Below an HO gondola's polystyrene body, this part carries ballast, trucks, couplers and a 2 N train pull; 20,000 a year are screwed and cemented together by hobbyists. With heights from the lowest plane of the wheel flanges and lengths from the car's middle, it fits a 29.8 × 183.7 mm recess roofed at 15, with its coupler boxes passing out under end walls that stop at 12.6, holds a 26 × 112 × 3.8 mm ballast stack topped at 14.7, where 0.3 mm ribs under the roof bear on it, and meets 4.2 mm screw bosses on the centreline at ±37.5 (ending at 10.6) and ±61.5 (at 10.3). Trucks turn at ±75 against a face at 8.5, with a 3.4 mm bore 2.9 deep and flanges reaching 11.8 on axles 10.2 either way; coupler eyes of 3.4 mm bore, 1.4 thick from 9.9 up, swing 15.3° either way at ±88, below a 0.05 mm spring and above a 1.5 mm cover held by a 1.6 mm screw in the post; and 1 mm brake-gear pegs enter at (−5.5, ±15.75), (−5.5, ±21.75), (7, −7.55), (7, −4.95), (6.8, 6.25), (11.2, 6.25) and (−10, 6.25).

Cemented brake gear and self-tapping screws both suit high-impact polystyrene, and one two-plate moulding can hold every interface in line.

A 1 mm deck, 0.2 mm clear of the recess on each side, drops into a well with a 1 mm floor for the ballast. Four cups take the body's bosses, with countersunk screws from below. The outer bosses seat; the inner ones stand 0.3 mm off, so those screws clamp the ballast.

Each king pin is 3.2 mm at the root, 3.1 at the tip and 3.1 mm long. That is 0.2 mm longer than the truck's bore, so a screw seated on its end leaves the truck free. The stringers are cut away over the wheels, 0.4 mm above the flanges.

Each coupler box has a 3.2 mm post and a roof at 11.55, which leaves the shank 0.2 mm of height under its spring. The mouth is 6.4 mm wide for the swing. Bolsters are hollow from above to keep the walls even.

The part in CadQuery (millimetres):

```python
"""Underframe."""

import math
import cadquery as cq

DRAFT = 1
PLAY = 0.2  # moulded running fits
SIDES = (-1, 1)
UP = (True, True, False)


class Screw:
    def __init__(self, d, length, head):
        self.d, self.length, self.head = d, length, head


INSIDE_L, WALL = 183.7, 1.2
SIDE_X = 16.1
INSIDE_X = SIDE_X - WALL
END_Z = 12.6
FLOOR_Z = 15
POST_PITCH = 12.5
CEMENT = 0.15
WEIGHT_L = 112
WEIGHT_W = 26
WEIGHT_T = 1.9
WEIGHT_PLAY = 0.3
NIP_H = 0.3
WEIGHT_Z = FLOOR_Z - NIP_H - 2 * WEIGHT_T
WEIGHT_PIN_Y, END_BOSS_Y, BOSS_D, BOSS_Z, CUP_W = 37.5, 61.5, 4.2, 10.3, 6.6
BOSS_YS = (-END_BOSS_Y, -WEIGHT_PIN_Y, WEIGHT_PIN_Y, END_BOSS_Y)
FRAME_SCREW, COVER_SCREW, TRUCK_SCREW = Screw(2, 6, 3.8), Screw(1.6, 5, 3), Screw(1.6, 4, 4)
HEAD_EDGE = 0.3  # flat heads to ISO 7046
PILOT, PILOT_L = 0.8, 5.1  # share of a screw's diameter, and depth
DECK_T, DECK_X, DECK_Y = 1, INSIDE_X - PLAY, INSIDE_L / 2 - 0.3
WELL_Z, WELL_Y = WEIGHT_Z - DECK_T, WEIGHT_L / 2 + WEIGHT_PLAY + DECK_T
STRINGER_XS, STRINGER_Z, WEB_T = (5.5, 11.6), 11.5, 0.8
CENTRE_SILL_X, CENTRE_SILL_Z, BEARERS = 2.5, 8.8, 9
TRUCK_Y, BOLSTER_W, BOLSTER_END_Z, PLATE_Z, PLATE_D = 75, 5, 10.6, 8.5, 5.8
SIDE_BEARING_X, SIDE_BEARING_Z = 6.8, 8.8
HOLLOWS = ((DECK_X - DECK_T, BOLSTER_END_Z + DECK_T), (4.8, PLATE_Z + 1.5))  # half width and floor
KING_D, KING_Z = 3.2, 5.4
BOX_W = 7.6
MOUTH_W = 6.4
BOX_TOP = 12.4
BOX_ROOF = 11.55
BOX_Z = 9.9
COUPLER_Y, BOX_FRONT, BOX_BACK, BOX_POST_D = 88, 6.4, 2.7, 3.2  # 1/8 in post for standard HO couplers
BOX_R = 0.25  # outer corners of box and cover
BOX_L = BOX_FRONT + BOX_BACK + WEB_T
PEG_D = 1
LEVER_Y = 18.75
HANGER_X = -5.5
HANGER_L = 6
CYLINDER_AT, RESERVOIR_AT, VALVE_AT = (7, -POST_PITCH / 2), (9, POST_PITCH / 2), (-10, POST_PITCH / 2)
CYLINDER_PEGS = [(HANGER_X, s * LEVER_Y + t * HANGER_L / 2) for s in SIDES for t in SIDES] + [(CYLINDER_AT[0], CYLINDER_AT[1] + s * 1.3) for s in SIDES]
RESERVOIR_PEGS = [(s * 2.2, 0) for s in SIDES]
WHEELBASE = 20.4


def mirrored(half):
    """A closed outline from its half at positive first coordinates."""
    return half + [(-u, v) for u, v in reversed(half) if u]


def level(z):
    """A horizontal workplane at height z."""
    return cq.Workplane("XY", origin=(0, 0, z))


def drafted(length, width, z, end_z, draft=DRAFT):
    """A block from a rectangle at z to end_z, with draft on its sides."""
    less = 2 * abs(end_z - z) * math.tan(math.radians(draft))
    return (
        level(z)
        .rect(length, width)
        .workplane(offset=end_z - z)
        .rect(length - less, width - less)
        .loft(ruled=True)
    )


def countersink(screw):
    """The room for a flat head screw whose head is flush with z = 0."""
    head, bore = screw.head / 2, (screw.d + PLAY) / 2
    return (
        cq.Workplane("XZ")
        .polyline([(0, 0), (head, 0), (head, HEAD_EDGE), (bore, head - bore + HEAD_EDGE), (bore, screw.length), (0, screw.length)])
        .close()
        .revolve(360, (0, 0, 0), (0, 1, 0))
        .val()
    )


def pilot_hole(screw):
    """A cored hole with draft, upward from z = 0."""
    r = PILOT * screw.d / 2
    return cq.Solid.makeCone(r + 0.03, r - 0.03, PILOT_L)


def coupler_box():
    """About its post, with the mouth toward +y."""
    back, inside = BOX_FRONT - BOX_L, BOX_W / 2 - WEB_T
    box = (
        cq.Workplane("YZ", origin=(-BOX_W / 2, 0, 0))
        .polyline([(back, BOX_Z), (BOX_FRONT, BOX_Z), (BOX_FRONT, BOX_TOP), (DECK_Y - COUPLER_Y, BOX_TOP), (DECK_Y - COUPLER_Y, END_Z), (back, END_Z)])
        .close()
        .extrude(BOX_W)
        .edges("|Y")
        .edges(">>Z[-2]")
        .fillet(BOX_R)
    )
    room = (
        level(BOX_Z)
        .polyline(mirrored([(inside, -BOX_BACK), (inside, BOX_FRONT - 1.5), (MOUTH_W / 2, BOX_FRONT)]))
        .close()
        .moveTo(0, 0)
        .circle(BOX_POST_D / 2)
        .extrude(BOX_ROOF - BOX_Z)
    )
    return box.cut(room)


deck_top = END_Z + DECK_T
frame = level(END_Z).box(2 * DECK_X, 2 * DECK_Y, DECK_T, centered=UP)
frame = frame.union(
    level(STRINGER_Z)
    .pushPoints([(s * x, 0) for s in SIDES for x in STRINGER_XS])
    .box(WEB_T, 2 * DECK_Y, END_Z - STRINGER_Z, centered=UP)
)
frame = frame.cut(  # flange room
    level(STRINGER_Z)
    .pushPoints([(0, s * TRUCK_Y + t * WHEELBASE / 2) for s in SIDES for t in SIDES])
    .box(2 * DECK_X, 8.4, 0.7, centered=UP)
)
frame = frame.union(  # ribs under the floor
    level(deck_top)
    .pushPoints([(s * STRINGER_XS[0], 0) for s in SIDES])
    .box(WEB_T, 2 * DECK_Y, FLOOR_Z - deck_top, centered=UP)
)

# weight well
frame = frame.union(drafted(2 * DECK_X, 2 * WELL_Y, END_Z, WELL_Z))

# screw cups
cup = drafted(CUP_W, CUP_W, END_Z, CENTRE_SILL_Z)
for y in BOSS_YS:
    frame = frame.union(cup.translate((0, y, 0)))

# centre sill
sill_l = COUPLER_Y - BOX_BACK - WEB_T
sill_top = (WEB_T + 0.15) / 2
sill_foot = sill_top - (END_Z - CENTRE_SILL_Z) * math.tan(math.radians(DRAFT))
sill = (
    cq.Workplane("XZ", origin=(0, sill_l, 0))
    .polyline(mirrored([(sill_foot, CENTRE_SILL_Z), (sill_top, END_Z)]))
    .close()
    .extrude(2 * sill_l)
)
for s in SIDES:
    frame = frame.union(sill.translate((s * CENTRE_SILL_X, 0, 0)))

# cross bearers
bearer = (
    cq.Workplane("XZ", origin=(0, WEB_T / 2, 0))
    .polyline([(CENTRE_SILL_X, CENTRE_SILL_Z), (DECK_X - 0.2, CENTRE_SILL_Z + 0.6), (DECK_X - 0.2, WELL_Z), (CENTRE_SILL_X, WELL_Z)])
    .close()
    .extrude(WEB_T)
)
bearer = bearer.union(bearer.mirror("YZ"))
for i in range(BEARERS):
    frame = frame.union(bearer.translate((0, (i - BEARERS // 2) * POST_PITCH, 0)))

# body bolsters, hollow from above
bolster = drafted(2 * DECK_X, BOLSTER_W, END_Z, BOLSTER_END_Z)
plate = (
    cq.Workplane("XZ", origin=(0, BOLSTER_W / 2 - 0.2, 0))
    .polyline(mirrored([(PLATE_D / 2 + 0.5, PLATE_Z), (SIDE_BEARING_X + 2, BOLSTER_END_Z)]))
    .close()
    .extrude(BOLSTER_W - 0.4)
)
side_bearings = (
    level(SIDE_BEARING_Z)
    .pushPoints([(t * SIDE_BEARING_X, 0) for t in SIDES])
    .box(1, BOLSTER_W - 0.4, 1.2, centered=UP)
)
for s in SIDES:
    at = (0, s * TRUCK_Y, 0)
    frame = frame.union(bolster.translate(at)).union(plate.translate(at)).union(side_bearings.translate(at))
    for half, floor in HOLLOWS:
        frame = frame.cut(drafted(2 * half, BOLSTER_W - 2 * DECK_T, FLOOR_Z, floor).translate(at))

# king pins
trucks = level(KING_Z).pushPoints([(0, s * TRUCK_Y) for s in SIDES])
frame = frame.union(trucks.eachpoint(cq.Solid.makeCone(KING_D / 2 - 0.05, KING_D / 2, PLATE_Z - KING_Z)))
frame = frame.cut(trucks.eachpoint(pilot_hole(TRUCK_SCREW)))

coupler = coupler_box().translate((0, COUPLER_Y, 0))
frame = frame.union(coupler).union(coupler.rotate((0, 0, 0), (0, 0, 1), 180))
frame = frame.cut(
    level(BOX_Z).pushPoints([(0, s * COUPLER_Y) for s in SIDES]).eachpoint(pilot_hole(COVER_SCREW))
)

frame = frame.cut(
    drafted(WEIGHT_W + 2 * WEIGHT_PLAY, WEIGHT_L + 2 * WEIGHT_PLAY, WEIGHT_Z, FLOOR_Z, draft=-DRAFT)
)

# the body's end bosses seat on the floors of their cups
bosses = [(0, y) for y in BOSS_YS]
frame = frame.cut(
    level(BOSS_Z)
    .pushPoints(bosses)
    .eachpoint(cq.Solid.makeCone(BOSS_D / 2 + PLAY, BOSS_D / 2 + PLAY + 0.1, FLOOR_Z - BOSS_Z))
)
frame = frame.cut(level(CENTRE_SILL_Z).pushPoints(bosses).eachpoint(countersink(FRAME_SCREW)))

pegs = [*CYLINDER_PEGS, *[(RESERVOIR_AT[0] + x, RESERVOIR_AT[1] + y) for x, y in RESERVOIR_PEGS], VALVE_AT]
frame = frame.cut(level(WELL_Z).pushPoints(pegs).circle((PEG_D + CEMENT) / 2).extrude(DECK_T))

result = frame
```
